A small vessel's rigid wing sail is a hollow symmetrical aerofoil, made in two halves that meet on its middle plane. This is the starboard half.

- Section NACA 0015. From the sail's axis: leading edge 37 mm ahead at the foot and 13 mm behind at the tip; trailing edge 556 mm and 518 mm behind. Height 734 mm.
- The lower aft corner is cut off, from 255 mm behind the axis at the foot to the trailing edge at 160 mm height. The port half has the same outline.
- Flat ribs at heights 0, 262 and 520 mm, each 6 mm thick, are cut to fit its inside.
- The foot is open for the mounting.
- Wind of 30 m/s square on: 280 N over 0.38 m².
- Sun and spray for months, and little weight high up.
- Ten a year.

Half a wing is a shallow dish about 45 mm deep, which is what thermoforming does well. One plug is enough for ten a year. ASA keeps its strength and colour in the sun.

The wind presses with 280 / 0.38 = 740 Pa. Between ribs the skin spans 256 mm. As a flat clamped panel 2 mm thick, it sees about 0.5 × 0.00074 × (256 / 2)² = 6 MPa, so 2 mm is enough and the wing stays light.

The half closes its own share of the tip and of the cut-off heel, which saves separate end caps. Both faces lean 3° so the skin comes off the plug, and their edges are rounded to 4.5 mm. The trailing edge is rounded to 5 mm, because a sharp one can't be formed or bonded.

The rim stops 0.075 mm short of the middle plane, half of the adhesive's thickness.

The part in build123d (millimetres):

```python
"""Starboard skin."""

import functools
import math
from build123d import *

SAIL_H = 734
SKIN = 2
SAIL_THICKNESS = 0.15
SAIL_LEAD, SAIL_TRAIL = (37, -13), (-556, -518)  # at the foot and the tip
SAIL_HEEL_X, SAIL_KNEE_Z, SAIL_TRAIL_R, SAIL_EDGE_R, SAIL_DRAFT = -255, 160, 5, 4.5, 3
BOND_LINE = 0.15
Y = Vector(0, 1, 0)
Z = Vector(0, 0, 1)


def naca(chord, thickness, s, tail=0.0):
    """Half the thickness of a four-digit section at the share s of its chord, thickened toward a blunt tail."""
    return 5 * thickness * chord * (0.2969 * math.sqrt(s) - 0.126 * s - 0.3516 * s**2 + 0.2843 * s**3 - 0.1036 * s**4) + tail * s


def aerofoil(nose, chord, thickness, tail, inset=0.0):
    """A section with its nose at x = nose and a round tail of that radius toward -x, less inset all round."""
    body, turns = chord - tail, [k / 14 for k in range(-14, 15)]
    skin = lambda u: Vector(nose - body * u * u, math.copysign(naca(body, thickness, u * u, tail), u))
    heading = lambda u: (skin(u + 0.001) - skin(u - 0.001)).normalized()
    points = [skin(u) + Z.cross(heading(u)) * inset for u in turns]
    side = Edge.make_spline(points, parameters=turns)
    return Face(Wire([side, Edge.make_tangent_arc(points[-1], side.tangent_at(1), points[0])]))


def sail_section(z, inset):
    nose, tail = (a + (b - a) * z / SAIL_H for a, b in (SAIL_LEAD, SAIL_TRAIL))
    return Pos(0, 0, z) * aerofoil(nose, nose - tail, SAIL_THICKNESS, SAIL_TRAIL_R, inset)


@functools.cache
def wing_body(inset):
    """The wing, carried on below its foot. Tip and heel lean in toward +y, for draft."""
    knee = Vector(SAIL_TRAIL[0] + (SAIL_TRAIL[1] - SAIL_TRAIL[0]) * SAIL_KNEE_Z / SAIL_H, 0, SAIL_KNEE_Z)
    heel, lean = Vector(SAIL_HEEL_X, 0, 0), Y * math.tan(math.radians(SAIL_DRAFT))
    with BuildPart() as wing:
        loft([sail_section(z, inset) for z in (-20, SAIL_H + 20)], ruled=True)
        for at, inward in ((Z * SAIL_H, -Z), (heel, Y.cross(knee - heel).normalized())):
            normal = (inward - lean).normalized()
            split(bisect_by=Plane(at + normal * inset, z_dir=normal))
            end = [f for f in wing.faces().filter_by(GeomType.PLANE) if f.normal_at().dot(normal) < -0.999][0]
            fillet([e for e in end.edges() if e.geom_type != GeomType.LINE], SAIL_EDGE_R - inset)
    return wing.part


def make_port_skin():
    with BuildPart() as skin:
        add(wing_body(0))
        split(bisect_by=Plane.XY.offset(BOND_LINE / 2))
        add(wing_body(SKIN), mode=Mode.SUBTRACT)
        split(bisect_by=Plane.XZ.offset(-BOND_LINE / 2), keep=Keep.BOTTOM)
    return skin.part


result = mirror(make_port_skin(), Plane.XZ)
```
